We need a removable hood for the nose of a spraying drone. X is measured from the centreline, Y forward from the side screws, Z up from the body's underside.

- The body is 54 mm high. Its nose is 253 wide at Y 74, 224 at Y 175, and ends at Y 209.
- A receiver, 56 mm across, stands at Y 123 and reaches Z 85.
- Two 40 mm arm tubes leave at X ±142, Y 49, Z 27, heading 56 degrees off the nose. They stay in place when the hood comes off forward.
- M4 threads: sideways in posts with outer faces at X ±156, Z 71; upward from below at X ±102, Y 156.
- Propellers sweep a 433 mm radius round X ±573, Y 340.
- It carries only its own weight and the wind, and should stay in line while the screws go in.
- Sun, rain, spray chemicals. 1,000 a year.

Years in the sun decide for ASA, moulded with a 2.5 mm wall. The hood is a cup that opens toward the tail. It leaves the mould the same way as it leaves the drone, along the nose.

Its side hem runs about 15 mm above the arm tubes and drops to the chin ahead of them, so the hood slides forward past the arms. The chin reaches under the body at both sides of the nose, where its two screw seats touch the underside without play; under the tip it is open. Two ledges inside catch on the deck with 0.2 mm. Together they grip the 54 mm body and keep the hood in line before any screw is in.

Flat seats, 3.5 mm thick at the sides, fill the gap to the posts, so the screws don't pull the wall inward. The four 4.5 mm holes are drilled in a jig. A raised spine, 12 mm higher than the flanks, and two recesses in the front shape the outside.

The model, in CadQuery:

```python
"""Canopy. Here the nose points to -y: the brief's Y is -237 - y, and its Z is z - 258."""

import math
import cadquery as cq

SIDES = (1, -1)
DRAFT = 0.6
SLOPE = math.tan(math.radians(DRAFT))
CLEAR = {3: 3.4, 4: 4.5, 5: 5.3}  # ISO 273 clearance holes
ARM_Z, GAP, PLATE_T = 285, 48, 3
FLOOR_Z, CEILING_Z = ARM_Z - GAP / 2, ARM_Z + GAP / 2
BELLY_Z, DECK_Z = FLOOR_Z - PLATE_T, CEILING_Z + PLATE_T
SIDE_X = 149
NOSE_EDGE = [(125, -309, 0), (119, -378, 40), (112, -412, 10), (76, -424, 10), (57, -446, 10)]
POST = (7, 8)
POST_Y = (-141, -237)
CANOPY_SCREW_Z = 329
CHIN_SCREW_AT = (102, -393)
CANOPY_WALL = 2.5
CANOPY_SIDE = {250: [(161, -190), (151, -300), (127, -417), (50, -474)], 350: [(161, -190), (154, -300), (129, -431), (50, -490)]}
CANOPY_SPINE = {250: [(86, -190), (77, -340), (58, -475), (0, -487)], 350: [(86, -190), (77, -340), (63, -494), (0, -507)]}
ROOF_LINE = [(-180, 434), (-265, 424), (-350, 402), (-435, 373), (-520, 341)]
ROOF_R, SPINE_STEP, CANOPY_CORNER, CANOPY_EDGE = 300, 12, 16, 7
SCOOP_AT, SCOOP_LEAN = (0, -438, 303), 10
SCOOP = [(0, 88, 109, -26, 26), (50, 53, 118, -42, 54)]  # depth, x from and to, z from and to
SHELF = [(-230, 102, 3), (-285, 99, 3), (-336, 95, 3), (-380, 92, -6)]  # y, outer x, depth
HEM = [(-206, 470, 0), (-206, 323, 8), (-285, 322, 60), (-357, 308, 6), (-375, 274, 10), (-379, 240, 0)]
REAR_EDGE = [(175, -186), (119, -250, 20), (0, -254)]
CHIN_OPENING = [(140, -376), (80, -379, 15), (78, -443, 10), (55, -458, 10)]
CANOPY_SEAT_D, CANOPY_SEAT_X = 13, 159.6
LEDGE = [(106, -438.5), (CANOPY_SEAT_X, -438.5), (CANOPY_SEAT_X, -360), (107.5, -360)]
LEDGE_Z, LEDGE_RIB, LEDGE_PLAY = (1.2, 2.3), (109, 111), 0.2  # over the deck at its rear end; only the rib under it is level
DOWN = (0, 0, -1)


def both_sides(half):
    """The points of the left half, then those of the right in the same sense."""
    return [*half, *[(-p[0], *p[1:]) for p in reversed(half) if p[0]]]


def outline(points, radius=0):
    """A sketch through corners (x, y) or (x, y, radius)."""
    sketch = cq.Sketch().polygon([tuple(p[:2]) for p in [*points, points[0]]])
    for p in points:
        if r := p[2] if len(p) > 2 else radius:
            sketch = sketch.vertices(cq.selectors.NearestToPointSelector((*p[:2], 0))).fillet(r).reset()
    return sketch


def window(x0, x1, y0, y1, radius=0):
    return outline([(x0, y0), (x1, y0), (x1, y1), (x0, y1)], radius)


def between(a, b, share):
    return tuple(u + (v - u) * share for u, v in zip(a, b))


def roof_z(x, y):
    line = cq.Edge.makeSpline([cq.Vector(*p) for p in ROOF_LINE])
    crown = min((line.positionAt(k / 400) for k in range(401)), key=lambda p: abs(p.x - y)).y
    return crown - ROOF_R + math.sqrt(ROOF_R**2 - x**2)


def under_roof(lift, half=180):
    drop, wires = ROOF_R - math.sqrt(ROOF_R**2 - half**2), []
    for y, z in ROOF_LINE:
        section = (
            cq.Workplane("XZ", origin=(0, y, 0))
            .moveTo(-half, z + lift - drop)
            .threePointArc((0, z + lift), (half, z + lift - drop))
            .lineTo(half, 200)
            .lineTo(-half, 200)
            .close()
        )
        wires.append(section.val())
    return cq.Solid.makeLoft(wires)


def canopy_plan(plans, z, wall):
    """The closed outline at a height, with its front corners rounded about the same centres for every wall."""
    (z0, low), (z1, high) = plans.items()
    rear, middle, corner, tip = (cq.Vector(*between(a, b, (z - z0) / (z1 - z0))) for a, b in zip(low, high))
    right = lambda p: (-p.x, p.y)
    left = lambda p: (p.x, p.y)
    radius = CANOPY_CORNER - wall

    # the side is an arc, which may bulge either way
    side = cq.Edge.makeThreePointArc(rear, middle, corner)
    hub, side_r = side.arcCenter(), side.radius()
    bulge = 1 if hub.x < middle.x else -1
    wall_r, corner_r = side_r - bulge * wall, side_r - bulge * CANOPY_CORNER
    on_side = lambda p: hub + (p - hub).normalized() * wall_r
    rear_y = rear.y - wall
    start = cq.Vector(hub.x + bulge * math.sqrt(wall_r**2 - (rear_y - hub.y) ** 2), rear_y)
    middle = on_side(middle)

    def bend(centre, a, b):
        """The middle of a rounded corner from a to b."""
        return centre + ((a - centre) + (b - centre)).normalized() * radius

    plan = cq.Workplane("XY", origin=(0, 0, z)).moveTo(*left(start))
    if tip.x:
        along = (tip - corner).normalized()
        inward = cq.Vector(along.y, -along.x)
        base = corner + inward * CANOPY_CORNER
        foot = base + along * (hub - base).dot(along)
        centre = foot - along * math.sqrt(corner_r**2 - (hub - foot).Length ** 2)
        tip_centre = base + along * ((tip.y + CANOPY_CORNER - base.y) / along.y)
        a, b = on_side(centre), centre - inward * radius
        c, d = tip_centre - inward * radius, tip_centre - cq.Vector(0, radius)
        turn, tip_turn = bend(centre, a, b), bend(tip_centre, c, d)
        plan = (
            plan.threePointArc(left(middle), left(a))
            .threePointArc(left(turn), left(b))
            .lineTo(*left(c))
            .threePointArc(left(tip_turn), left(d))
            .lineTo(*right(d))
            .threePointArc(right(tip_turn), right(c))
            .lineTo(*right(b))
        )
    else:
        nose = cq.Edge.makeThreePointArc(corner, tip, cq.Vector(*right(corner)))
        nose_hub, nose_r = nose.arcCenter(), nose.radius()
        apart = (nose_hub - hub).Length
        along = (nose_hub - hub).normalized()
        share = (corner_r**2 - (nose_r - CANOPY_CORNER) ** 2 + apart**2) / (2 * apart)
        across = cq.Vector(-along.y, along.x) * math.sqrt(corner_r**2 - share**2)
        foot = hub + along * share
        centre = min((foot + across, foot - across), key=lambda p: (p - corner).Length)
        a = on_side(centre)
        b = nose_hub + (centre - nose_hub).normalized() * (nose_r - wall)
        turn = bend(centre, a, b)
        plan = (
            plan.threePointArc(left(middle), left(a))
            .threePointArc(left(turn), left(b))
            .threePointArc((0, tip.y + wall), right(b))
        )
    return plan.threePointArc(right(turn), right(a)).threePointArc(right(middle), right(start)).close()


def canopy_block(plans, lift, wall):
    sections = [canopy_plan(plans, z, wall).val() for z in (240, 460)]
    block = cq.Workplane(obj=cq.Solid.makeLoft(sections, True)).intersect(under_roof(lift - 1.06 * wall))
    roof = block.faces().filter(lambda f: f.normalAt().z > 0.7).sort(lambda f: f.Area())[-1]
    return roof.edges().filter(lambda e: e.Center().y < HEM[0][0]).fillet(CANOPY_EDGE - wall)


def scoop(wall):
    lean, side = math.radians(SCOOP_LEAN), 0.8 * wall
    plane = cq.Plane(SCOOP_AT, (1, 0, 0), (0, -math.cos(lean), -math.sin(lean)))
    windows = [
        window(x0 - side, x1 + wall, z0 - side, z1 + side, 8 + side).moved(cq.Location((0, 0, d - wall)))
        for d, x0, x1, z0, z1 in SCOOP
    ]
    return cq.Workplane(plane).placeSketch(*windows).loft(ruled=True).faces(">Y").edges().fillet(4 + wall)


def shelf(wall):
    """The channel beside the spine: level across, falling toward the nose."""
    wires = []
    for y, x, depth in SHELF:
        z = roof_z(x, y) - depth - 1.04 * wall
        points = [(60, y, z), (x + wall / 2, y, z), (x + wall / 2 + 16, y, z + 22), (60, y, z + 22)]
        wires.append(cq.Wire.makePolygon([cq.Vector(*p) for p in points], close=True))
    return cq.Workplane(obj=cq.Solid.makeLoft(wires, True))


def chin_z(y):
    return BELLY_Z - 0.1 - CANOPY_WALL - SLOPE * (y - NOSE_EDGE[-1][1])


def canopy_hull(wall=0):
    """The canopy as a closed body, or the room inside it."""
    hull = canopy_block(CANOPY_SIDE, 0, wall)
    for recess in (scoop(wall), shelf(wall)):
        hull = hull.cut(recess).cut(recess.mirror("YZ"))
    hull = hull.union(canopy_block(CANOPY_SPINE, SPINE_STEP, wall))
    chin = cq.Plane((0, 0, chin_z(0) + wall), (1, 0, 0), (0, SLOPE, 1))
    hull = hull.cut(cq.Workplane(chin).rect(1200, 1200).extrude(-100))
    if not wall:
        hull = hull.faces("<Z").edges().filter(lambda e: e.Center().y < HEM[0][0]).fillet(3)
    return hull


def canopy_openings():
    hem = outline([*HEM, (HEM[-1][0], 200), (-150, 200), (-150, HEM[0][1])])
    rear = outline(both_sides([(220, -150), (220, REAR_EDGE[0][1]), *REAR_EDGE]))
    chin = outline(both_sides([(CHIN_OPENING[0][0], -360), *CHIN_OPENING]))
    return (
        cq.Workplane("YZ").placeSketch(hem).extrude(220, both=True)
        .union(cq.Workplane("XY", origin=(0, 0, 370)).placeSketch(rear).extrude(100))
        .union(cq.Workplane("XY", origin=(0, 0, BELLY_Z + 0.8)).placeSketch(chin).extrude(-58))
    )


def canopy_ledge():
    """Catches on the deck while the chin hooks under the belly, so that the canopy stays in line without its screws."""
    front, rear = LEDGE[0][1], LEDGE[-1][1]
    low, high = (DECK_Z + z for z in LEDGE_Z)
    fall = SLOPE * (rear - front)
    ledge = (
        cq.Workplane("YZ")
        .polyline([(front, low - fall), (rear, low), (rear, high), (front, high + fall)])
        .close()
        .extrude(CANOPY_SEAT_X)
        .intersect(cq.Workplane("XY", origin=(0, 0, DECK_Z)).placeSketch(outline(LEDGE)).extrude(2 * CANOPY_WALL))
        .intersect(canopy_plan(CANOPY_SIDE, DECK_Z, CANOPY_WALL / 2).extrude(2 * CANOPY_WALL))
    )
    rib = (
        cq.Workplane("YZ", origin=(LEDGE_RIB[0], 0, 0))
        .polyline([(front, DECK_Z + LEDGE_PLAY), (rear - 4, DECK_Z + LEDGE_PLAY), (rear, low), (front, high)])
        .close()
        .extrude(LEDGE_RIB[1] - LEDGE_RIB[0])
    )
    return ledge.union(rib)


def canopy_seats():
    """Flat seats for the four screws, and the two ledges."""
    x, y = CHIN_SCREW_AT
    inside = SIDE_X + POST[0] + 0.1
    chin = outline([(x - 6, y + 7, 3), (x + 6, y + 7, 3), (x + 6, -430.2), (x - 6, -439)])
    return (
        cq.Workplane("YZ", origin=(inside, POST_Y[1], CANOPY_SCREW_Z + 0.5))
        .circle(CANOPY_SEAT_D / 2)
        .extrude(CANOPY_SEAT_X - inside)
        .union(
            cq.Workplane("YZ", origin=(inside, POST_Y[1] - 5.5, CANOPY_SCREW_Z + 0.5))
            .slot2D(11 + CANOPY_SEAT_D, CANOPY_SEAT_D)
            .extrude(1.2)
        )
        .union(cq.Workplane("XY", origin=(0, 0, BELLY_Z)).placeSketch(chin).extrude(-1.2))
        .union(canopy_ledge())
        .mirror("YZ", (0, 0, 0), union=True)
    )


CANOPY_SCREWS = [*[((s * CANOPY_SEAT_X, POST_Y[1], CANOPY_SCREW_Z), (s, 0, 0)) for s in SIDES],
                 *[((x, y, chin_z(y + 3.5)), DOWN) for x, y in both_sides([CHIN_SCREW_AT])]]

canopy = canopy_hull().cut(canopy_hull(CANOPY_WALL)).cut(canopy_openings()).union(canopy_seats())
for point, out in CANOPY_SCREWS:
    canopy = canopy.cut(cq.Workplane(cq.Plane(point, normal=out)).circle(CLEAR[4] / 2).extrude(-5))

result = canopy
```
